A servo reads its output angle from a magnet under the output shaft. This piece fixes that magnet to the shaft.

Heights are from the sensor board's upper face.

- The steel shaft ends at 7.7 and has a bore of 8 mm H6, 5.3 mm deep, open downward.
- The magnet is a disc, 6 × 2.5 mm, magnetised across its diameter. Its lower face belongs at 2.8, and it must never drop onto the sensor.
- A fixed wall with a 9.5 mm hole surrounds the piece up to 3.5.
- The shaft's steel must not short the magnet's field, nor may this piece.
- The angle may not slip between -40 and 85 °C; there is hardly any torque.
- 600 a year.

The holder has to be non-magnetic, so I turn it from C360 brass, which cuts freely and presses well into steel.

It is a cup, open at the top. The magnet goes in through the spigot, down a 6.05 mm bore, and is potted on a floor 0.4 mm thick. That floor keeps it from falling on the sensor even if the glue fails. The 9 mm body is 5.3 mm long and stops against the shaft's end, which sets the magnet's height. It passes the wall's hole with 0.25 mm a side and holds the magnet's top 2.4 mm below the steel.

The spigot is 8.04 mm h8 and 5 mm long, so it is 0.009 to 0.04 mm tight in the bore. Brass shrinks more than steel: 60 K of cooling costs about 0.004 mm, and the fit stays tight at -40 °C. The spigot's wall is 1 mm thick. Chamfers lead in both the spigot and the magnet.

The part in build123d (millimetres):

```python
"""Magnet holder. A brass cup that keeps the magnet away from the steel shaft. Origin: its underside."""

from build123d import *

BASE_H = 12.7
BODY_H = 47.4
LEAD_IN = 0.3  # chamfer at the mouth of seats and on the ends of shafts
LEDGE_DEPTH, DECK_DEPTH, DECK_T = 12.1, 15, 3.5  # the bearing plate's ledge and the motor deck
PLATE_T = 7.4
OUTPUT_BEARING = (12, 24, 6)
JOURNAL_SHORT = 0.2  # journals end inside their bearings
MAGNET_D = 6
MAGNET_Z = 2.8
GLUE_GAP = 0.05
HOLDER_D, HOLDER_FLOOR = 9, 0.4  # the magnet is potted on this floor, and can't drop out
SPIGOT_D, SPIGOT_L, SPIGOT_PRESS = 8, 5, 0.04  # the spigot is h8, and its seat is ground H6 after hardening
Z_JOINT = BASE_H + BODY_H
Z_PLATE = Z_JOINT - LEDGE_DEPTH
Z_PLATE_TOP = Z_PLATE + PLATE_T
Z_DECK = Z_JOINT - DECK_DEPTH
Z_MOTOR = Z_DECK - DECK_T
Z_MAGNET = Z_MOTOR + MAGNET_Z
Z_OUTPUT = Z_PLATE_TOP - LEAD_IN
LOWER_JOURNAL_L = OUTPUT_BEARING[2] - JOURNAL_SHORT
HOLDER_L = Z_OUTPUT - LOWER_JOURNAL_L - Z_MAGNET + HOLDER_FLOOR
UP = (Align.CENTER, Align.CENTER, Align.MIN)

with BuildPart() as holder:
    Cylinder(HOLDER_D / 2, HOLDER_L, align=UP)
    Cylinder((SPIGOT_D + SPIGOT_PRESS) / 2, HOLDER_L + SPIGOT_L, align=UP)
    chamfer(holder.edges().group_by(Axis.Z)[0] + holder.edges().group_by(Axis.Z)[-1], LEAD_IN)
    with Locations((0, 0, HOLDER_L + SPIGOT_L)):
        CounterSinkHole((MAGNET_D + GLUE_GAP) / 2, (MAGNET_D + GLUE_GAP) / 2 + LEAD_IN, HOLDER_L + SPIGOT_L - HOLDER_FLOOR, 90)

result = holder.part
```
